Design the shaft that turns a toothed-belt pulley on a linear axis. All positions are from the pulley's middle.

- Pulley: 25 mm wide, 15 mm bore, with a keyway for a 5 × 5 × 20 mm key and an M5 set screw that presses on the key and keeps the pulley from sliding.
- Bearings: two, 12 × 24 × 6 mm, inner faces at ±19.7 mm; inner rings 15.8 mm outside.
- Drive side: either a gearbox with a hollow 12 mm output and a 4 mm keyway, open from 27.5 to 49 mm, or a clamping coupling with a 12 mm bore from 37 to 48 mm. One shaft must suit both.
- Far side: a cover at 27.9 mm.

Peak torque is 5.6 N m, reversing; the belt pulls with up to 620 N. Speed reaches 375 rpm. The bearings slide into their housing, so they must be tight on the shaft. Yearly need: 900.

Tight bearings and a keyed pulley call for ground seats on steel, so this is C45, turned, with milled keyways.

The middle is 14.99 mm for the pulley, and its ends at ±19.7 mm are the shoulders for the bearings. The journals are 12.01 mm, a press fit. An 18 mm collar stops the pulley at 12.5 mm and ends 1 mm before the bearing, so only the 15 mm shoulder touches the inner ring. Grooves 1.1 mm wide and 0.2 mm deep let the grinding wheel run out.

The drive end is 11.99 mm and reaches 48 mm. Its 4 mm keyway serves the gearbox; the coupling simply clamps over it. Counting only the 9.5 mm left beside that keyway, 5.6 N m gives 33 MPa in torsion. The far end stops at 26.5 mm, clear of the cover.

The model, in OpenSCAD:

```openscad
// Drive shaft.

$fn = 96;

LEAD_IN = 0.5;
WIDTH = 55;
FACE_W = 23;
FLANGE_T = 1;
PULLEY_BORE = 15;
PULLEY_W = FACE_W + 2 * FLANGE_T;
BEARING_W = 6;
RECESS_T = 1.8;
BEARING_AT = WIDTH / 2 - RECESS_T - BEARING_W;  // inner face of each bearing; shaft and bearings can float 0.2 each way in the housing
SHAFT_D = 12;
SHAFT_SHORT = 26.5;
SHAFT_LONG = 48;
SHAFT_COLLAR = 18;
SHOULDER_L = 1;
// ground m5 in the bearings, h6 in gearbox, coupling and pulley
JOURNAL_D = 12.01;
SHAFT_END_D = 11.99;
PULLEY_SEAT = 14.99;
// run-out for the wheel at each ground shoulder
UNDERCUT_W = 1.1;
UNDERCUT_T = 0.2;
// DIN 6885, [pulley, gearbox]
KEY_W = [5, 4];
KEY_L = [20, 14];
KEY_SUNK = [3, 2.5];
KEY_AT = [0, 38];
KEY_TIGHT = 0.02;
KEY_FLOOR = [PULLEY_BORE / 2 - KEY_SUNK[0], SHAFT_D / 2 - KEY_SUNK[1]];

BEARING_OUT = BEARING_AT + BEARING_W;
UNDERCUTS = [
    [JOURNAL_D, -BEARING_AT - UNDERCUT_W],
    [PULLEY_SEAT, PULLEY_W / 2 - UNDERCUT_W],
    [JOURNAL_D, BEARING_AT]
];

// Half profiles, radius along x and shaft axis along y
module step(d, start, end) {
    translate([0, start])
        square([d / 2, end - start]);
}

module rod(d, start, end) {
    polygon([
        [0, start],
        [d / 2 - LEAD_IN, start],
        [d / 2, start + LEAD_IN],
        [d / 2, end - LEAD_IN],
        [d / 2 - LEAD_IN, end],
        [0, end]
    ]);
}

module shaft_profile() {
    difference() {
        union() {
            rod(SHAFT_END_D, -SHAFT_SHORT, SHAFT_LONG);
            step(JOURNAL_D, -BEARING_OUT, BEARING_OUT);
            rod(PULLEY_SEAT, -BEARING_AT, BEARING_AT);
            step(SHAFT_COLLAR, PULLEY_W / 2, BEARING_AT - SHOULDER_L);
        }
        for (u = UNDERCUTS)
            translate([u[0] / 2 - UNDERCUT_T, u[1]])
                square([SHAFT_COLLAR / 2, UNDERCUT_W]);
    }
}

module key_seat(kind) {
    w = KEY_W[kind] - KEY_TIGHT;
    translate([KEY_FLOOR[kind], 0, KEY_AT[kind]])
        rotate([90, 0, 90])
            linear_extrude(KEY_W[kind])
                hull()
                    for (side = [-1, 1])
                        translate([0, side * (KEY_L[kind] - w) / 2])
                            circle(d = w);
}

difference() {
    rotate_extrude()
        shaft_profile();
    for (kind = [0, 1])
        key_seat(kind);
}
```
